This is the lower shell of a bench shaker, 3,000 a year. Origin on the bench, x right, y rearward, z up.

- A drive unit with ballast comes down on four seats at z 26, x ±81, y -54.5 and 23.5, held by M6 screws that reach 10 mm below the seats. It shakes sideways with up to 77 N.
- An open-frame mains supply, 101.6 x 50.8 mm, has M3 holes at x ±47.6, y -127.2 and -82.8. It must be screened from the air openings.
- Rear wall, centres at z 60: two 40 mm fans at x ±21, a mains inlet (body 47.1 x 27.1) at x -70. Data sockets at x 70: USB (body 17.4 x 11.4) at z 50, 9-pin D-sub at z 71. Inlet and sockets take M3 screws, 40 and 25 mm apart.
- The upper shell meets it at z 86 to 87, sloping down 19° in front. Its four 9 mm posts end at z 77.5, at (±78, -103) and (±38, 68), and take M4 screws from below.
- Four gel feet, 25 mm across, at x ±80, y -128 and 62.
- The mains earth, the bonding wires and the clip of the mains cable take one M4 screw each from above, on seats at z 29, at (-72, 88), (-86, 88) and (-76, -84).
- One person lifts the 9 kg machine. Splashes, ethanol, IP21.

So many seats, openings and screens in one shell call for pressure die casting in aluminium, which also gives an earthed enclosure. Walls are 3 mm. The rear wall is 4.5 mm, so that the M3 screws of inlet and sockets find enough thread in it.

The drive's bosses are tied to the side walls by ribs, since the shaking force acts sideways on their tops. Their M6 threads are 11.5 mm deep for the 10 mm of screw. Tall hollow wells lead the case screws up to the posts of the upper shell.

Two low walls, at y -135.5 and -74.5, stand between the supply and the front and floor slots. All air slots stay under 6 mm wide, too narrow for a finger. A lip 1.3 mm thick and 2.5 mm high on the rim stands inside the upper shell, so that spills run past the seam. The step in the upper shell lies 3 mm above the rim, which leaves the lip 0.5 mm of play in height. A lip of 3 mm would have none, and if cast slightly high would keep the posts off their wells. A hand recess 196 mm wide under the nose serves for lifting. One front slide and one rear slide form the side openings.

The part in CadQuery (millimetres):

```python
"""Lower housing."""

import math
import cadquery as cq

WALL, DRAFT, EDGE = 3, 1.5, 4.5
HALF_WIDTH, SIDE_LEAN = 107, 3  # at the seam
BOTTOM = 9
SHOULDER = 99
BAND = 12
FLOOR, SEAM, SHADOW = BOTTOM + WALL, SHOULDER - BAND, 1
LIP_IN = 1.6
LIP_T = 1.3
LIP_H = 2.5  # 0.5 less than the step in the upper shell, so that the posts reach their wells
NOSE_Y, NOSE_Z, SLOPE, BLEND = -202.5, 66.5, 19, 40
NOSE_HALF, NOSE_R, CHAMFER, CHAMFER_LEAN = 78, 15, 41, 7
BILGE_X, BILGE_LEAN, BILGE_TAPER = 98.5, 12, 0.6  # the facet under the crease of each side
REAR, HEEL_Y, HEEL = 115, 79, 35
REAR_WALL = 4.5
GRIP_HALF, GRIP_DEPTH, GRIP_LIP, GRIP_R = 98, 34.5, 25, 14  # hand recess under the nose
VENT_X, VENT_L, VENT_W, VENT_Z, VENT_START = 29.2, 53, 2.5, (18.8, 24.5), -143
PAD_D, PAD_Z = 31, 4.5  # the pads stay 2 off the bench while a sample block is pressed onto the shaker
FEET = [(x, y) for x in (-80, 80) for y in (-128, 62)]
FOOT_D, FOOT_H = 25, BOTTOM  # gel hemispheres, as the weight flattens them; they damp what a lighter or heavier block leaves unbalanced
WELLS = [(-78, -103), (78, -103), (-38, 68), (38, 68)]  # case screws
WELL_TOP, WELL_SOCKET, BOSS_D, BOSS_PLAY = 79, 1.5, 9, 0.7
INTAKES = [(x, -52) for x in range(-60, 61, 10)]  # in the floor
BAFFLES, BAFFLE_L = [(-135.5, 39), (-74.5, 21)], 124  # y and top of the walls that screen the power supply from the front vents and the intakes
FANS, OUTLETS, OUTLET_W = (-21, 21), [(-14, 23), (-7, 34), (0, 37), (7, 34), (14, 23)], 4.5  # on the rear wall; place and height of the slots behind each fan
PORT_Z = 60
INLET_X = -70
INLET_CUT = (47.5, 27.5)
INLET_PITCH = 40
SOCKET_X, SOCKET_Z, SOCKET_PITCH, USB_CUT, D_CUT = 70, (-10, 11), 25, (18, 12), [(10.1, -5.7), (8.2, 5.7)]  # USB B and D-sub 9
TUB_STUDS, STUD_Z = [(-72, 88), (-86, 88), (-76, -84)], 29  # for the mains earth, the bonding wires and the clip of the mains cable
PANEL = cq.Plane((0, NOSE_Y, NOSE_Z), (1, 0, 0), (0, -math.tan(math.radians(SLOPE)), 1))
THROW = 1.5  # the motor's axis lies this far behind the origin
CHASSIS_Z = 46
BALLAST_T = 20
BALLAST_Z = CHASSIS_Z - BALLAST_T
BOLTS = [(x, y) for x in (-81, 81) for y in (-56, 22)]  # screws of the drive unit, from the motor's axis
SUPPLY_Y = -105
SUPPLY_Z = FLOOR + 6
SUPPLY_SCREWS = [(x, y) for x in (-47.6, 47.6) for y in (-22.2, 22.2)]
FAN_SCREWS = [(x, y) for x in (-16, 16) for y in (-16, 16)]
PITCH = {3: 0.5, 4: 0.7, 5: 0.8, 6: 1}
M3_THREAD = 5.5
M4_THREAD = 8
BOLT_THREAD = 11.5
BACK = cq.Plane((0, REAR, SEAM), (1, 0, 0), (0, 1, -math.tan(math.radians(DRAFT))))  # outside of the rear wall; its y points down
# places on the rear wall, in the coordinates of BACK
SOCKETS_AT = [(SOCKET_X, SEAM - PORT_Z - z) for z in SOCKET_Z]
INLET_SCREWS = [(INLET_X, SEAM - PORT_Z + side * INLET_PITCH / 2) for side in (-1, 1)]
SOCKET_SCREWS = [(x + side * SOCKET_PITCH / 2, y) for x, y in SOCKETS_AT for side in (-1, 1)]
FANS_AT = [(x, SEAM - PORT_Z) for x in FANS]


def tan(degrees):
    return math.tan(math.radians(degrees))


def both_halves(corners):
    return corners + [(-x, y) for x, y in reversed(corners)]


def outline(corners, radius):
    """A symmetric outline with round corners, from the corners of its right half."""
    wire = cq.Wire.makePolygon([cq.Vector(x, y, 0) for x, y in both_halves(corners)], close=True)
    return wire.fillet2D(radius, wire.Vertices())


def rounded(width, height, radius):
    return cq.Sketch().rect(width, height).vertices().fillet(radius)


def tapered(plane, width, height, radius, length, draft):
    """A rounded prism that stands on the plane and narrows by the draft (widens, if that is negative)."""
    less = abs(length) * tan(draft)
    start = rounded(width, height, radius)
    end = rounded(width - 2 * less, height - 2 * less, radius - less if radius - less > 0.2 else radius)
    return cq.Workplane(plane).placeSketch(start, end.moved(cq.Location((0, 0, length)))).loft().val()


def post(d, height, draft=DRAFT):
    """A drafted boss or core pin, d across at z = 0, that grows towards z = height."""
    wide = d / 2 + abs(height) * tan(draft)
    return cq.Solid.makeCone(d / 2, wide, abs(height), cq.Vector(0, 0, 0), cq.Vector(0, 0, 1 if height > 0 else -1))


def tapped(d, depth):
    """A blind thread from z = 0 down, with the drilled hole 1.6 pitches deeper and the drill's point."""
    core, end = (d - PITCH[d]) / 2, depth + 1.6 * PITCH[d]
    return (
        cq.Workplane("XZ")
        .polyline([(0, 0), (0, -end - core * tan(31)), (core, -end), (core, -depth), (d / 2, -depth), (d / 2, 0)])
        .close()
        .revolve(360, (0, 0, 0), (0, 1, 0))
        .val()
    )


def copies(shape, points, z):
    """The shape at each of the points, at height z."""
    return cq.Workplane().newObject([shape.moved(cq.Location((x, y, z))) for x, y in points])


def below(drop):
    """All that lies this far or more under the sloping front and the shoulder."""
    nose = PANEL.toWorldCoords((0, -60, -drop))
    knee = nose.y + (SHOULDER - drop - nose.z) / tan(SLOPE)
    return (
        cq.Workplane("YZ")
        .polyline([(nose.y, -50), (180, -50), (180, SHOULDER - drop), (knee, SHOULDER - drop), (nose.y, nose.z)])
        .close()
        .extrude(170, both=True)
        .edges(cq.selectors.NearestToPointSelector((0, knee, SHOULDER - drop)))
        .fillet(BLEND - drop)
    )


def hull(inset, rear_inset=0):
    """The faceted body of both housing shells with its round edges, less inset all round."""
    facets = [  # a point and the outward normal of each
        (PANEL.origin, PANEL.yDir * -1),
        ((0, 0, BOTTOM), (0, 0, -1)),
        (BACK.toWorldCoords((0, 0, -rear_inset)), BACK.zDir),
        ((0, HEEL_Y, BOTTOM), (0, tan(HEEL), -1)),
    ]
    for s in (-1, 1):
        chamfer = (s * tan(CHAMFER), -1, -tan(CHAMFER_LEAN) * math.hypot(1, tan(CHAMFER)))
        facets += [
            ((s * HALF_WIDTH, 0, SEAM), (s, 0, -tan(SIDE_LEAN))),
            ((s * BILGE_X, 0, BOTTOM), (s, tan(BILGE_TAPER), -tan(BILGE_LEAN))),
            (PANEL.toWorldCoords((s * NOSE_HALF, 0, 0)), PANEL.toWorldCoords(chamfer) - PANEL.origin),
        ]
    body = below(EDGE)
    for origin, normal in facets:
        outside = cq.Workplane(cq.Plane(origin, normal=normal)).workplane(offset=-EDGE).rect(1000, 1000).extrude(500)
        body = body.cut(outside)
    body = (
        body.faces(cq.selectors.DirectionMinMaxSelector(PANEL.yDir, False))
        .edges()
        .sort(lambda edge: edge.Length())[:2]
        .fillet(NOSE_R - EDGE)
    )
    # a shell without openings is hollow; its outer skin bounds the grown body
    skins = body.solids().shell(EDGE - inset).shells().vals()
    return cq.Workplane(obj=cq.Solid.makeSolid(max(skins, key=lambda skin: skin.Area())))


def over_rim(inset, height):
    """The tub's top, less inset all round, raised straight up."""
    top = hull(inset).intersect(below(BAND + SHADOW)).faces().filter(lambda face: face.normalAt().z > 0.9)
    raised = [
        cq.Solid.extrudeLinear(face.moved(cq.Location((0, 0, -0.5))), cq.Vector(0, 0, height + 0.5))
        for face in top.vals()
    ]
    return cq.Workplane().newObject(raised).combine()


def grip(grow, half_width):
    """The hand recess, square to the panel."""
    return (
        cq.Workplane(PANEL)
        .workplane(offset=grow - GRIP_LIP)
        .placeSketch(rounded(2 * half_width, 2 * (GRIP_DEPTH + grow), GRIP_R + grow))
        .extrude(-70)
        .faces(cq.selectors.DirectionMinMaxSelector(PANEL.zDir))
        .edges()
        .fillet(5 + grow)
    )


def front_cores():
    """What the front slide forms: four vent slots."""
    return [
        tapered(cq.Plane((x, VENT_START, z), (1, 0, 0), (0, -1, 0)), VENT_L - 0.4, VENT_W - 0.4, 1, 14, -DRAFT)
        for x in (-VENT_X, VENT_X)
        for z in VENT_Z
    ]


def rear_cores():
    """What the rear slide forms: air outlets and the cut-outs for inlet and sockets."""
    holes = [(fan + x, PORT_Z, OUTLET_W, h) for fan in FANS for x, h in OUTLETS]
    holes += [(INLET_X, PORT_Z, *INLET_CUT), (SOCKET_X, PORT_Z + SOCKET_Z[0], *USB_CUT)]
    inner = outline(D_CUT, 2)
    outer = inner.offset2D(8 * tan(3))[0].moved(cq.Location((0, 0, 8)))
    d_sub = cq.Solid.makeLoft([inner, outer]).moved(BACK.location * cq.Location((*SOCKETS_AT[1], -REAR_WALL - 1)))
    return [d_sub] + [tapered(cq.Plane((x, REAR - 7, z), (1, 0, 0), (0, 1, 0)), w, h, 1.5, 9, -3) for x, z, w, h in holes]


def intake_cores():
    return [tapered(cq.Plane.XY((x, y, FLOOR + 1)), 4, 36, 1.5, -WALL - 2, -3) for x, y in INTAKES]


def lower_casting():
    bolts = [(x, y + THROW) for x, y in BOLTS]
    supply_screws = [(x, y + SUPPLY_Y) for x, y in SUPPLY_SCREWS]
    # ribs tie the drive unit's bosses to the side walls
    walls = [
        tapered(cq.Plane.XY((x + math.copysign(12, x), y, BOTTOM)), 24, 3.5, 1, BALLAST_Z - BOTTOM - 3, 2)
        for x, y in bolts
    ]
    walls += [
        tapered(cq.Plane.XY((0, y, BOTTOM)), BAFFLE_L, 2.2 + 2 * (top - BOTTOM) * tan(DRAFT), 1, top - BOTTOM, DRAFT)
        for y, top in BAFFLES
    ]
    room = (
        hull(WALL, REAR_WALL - WALL)
        .cut(grip(WALL, HALF_WIDTH))
        .cut(copies(post(BOSS_D + 5.5, BOTTOM - WELL_TOP), WELLS, WELL_TOP))
        .cut(copies(post(12, BOTTOM - BALLAST_Z, 2), bolts, BALLAST_Z))
        .cut(copies(post(6.5, BOTTOM - SUPPLY_Z, 3), supply_screws, SUPPLY_Z))
        .cut(copies(post(BOSS_D, BOTTOM - STUD_Z, 2), TUB_STUDS, STUD_Z))
        .cut(cq.Workplane().newObject(walls))
    )
    return (
        hull(0)
        .intersect(below(BAND + SHADOW))
        .cut(grip(0, GRIP_HALF))
        .union(copies(post(PAD_D, BOTTOM + 2 - PAD_Z, 8), FEET, PAD_Z))
        .faces("<Z")
        .edges()
        .fillet(1.5)
        .cut(room)
        .union(over_rim(LIP_IN, LIP_H).cut(over_rim(LIP_IN + LIP_T, LIP_H + 1)))
        .cut(copies(post(FOOT_D + 0.4, -FOOT_H, 3), FEET, FOOT_H))
        .cut(copies(post(BOSS_D + 2 * BOSS_PLAY, 2, 3), WELLS, WELL_TOP - WELL_SOCKET))
        .cut(copies(post(BOSS_D + 0.5, -WELL_TOP), WELLS, WELL_TOP - WELL_SOCKET - WALL))
        .cut(copies(post(3.6, 13, 2), bolts, BALLAST_Z - 12))
        .cut(cq.Workplane().newObject(front_cores() + rear_cores() + intake_cores()))
    )


well_holes = cq.Workplane(origin=(0, 0, WELL_TOP)).pushPoints(WELLS).circle(2.5).extrude(-6)
port_holes = cq.Workplane(BACK).pushPoints(INLET_SCREWS + SOCKET_SCREWS).circle(1.5).extrude(-REAR_WALL - 0.5)
fan_holes = (
    cq.Workplane(BACK)
    .pushPoints([(x + dx, y + dy) for x, y in FANS_AT for dx, dy in FAN_SCREWS])
    .circle(2.1)
    .extrude(-REAR_WALL - 0.5)
)

result = (
    lower_casting()
    .cut(copies(tapped(6, BOLT_THREAD), [(x, y + THROW) for x, y in BOLTS], BALLAST_Z))
    .cut(copies(tapped(4, M4_THREAD), TUB_STUDS, STUD_Z))
    .cut(well_holes)
    .cut(copies(tapped(3, M3_THREAD), [(x, y + SUPPLY_Y) for x, y in SUPPLY_SCREWS], SUPPLY_Z))
    .cut(port_holes)
    .cut(fan_holes)
)
```
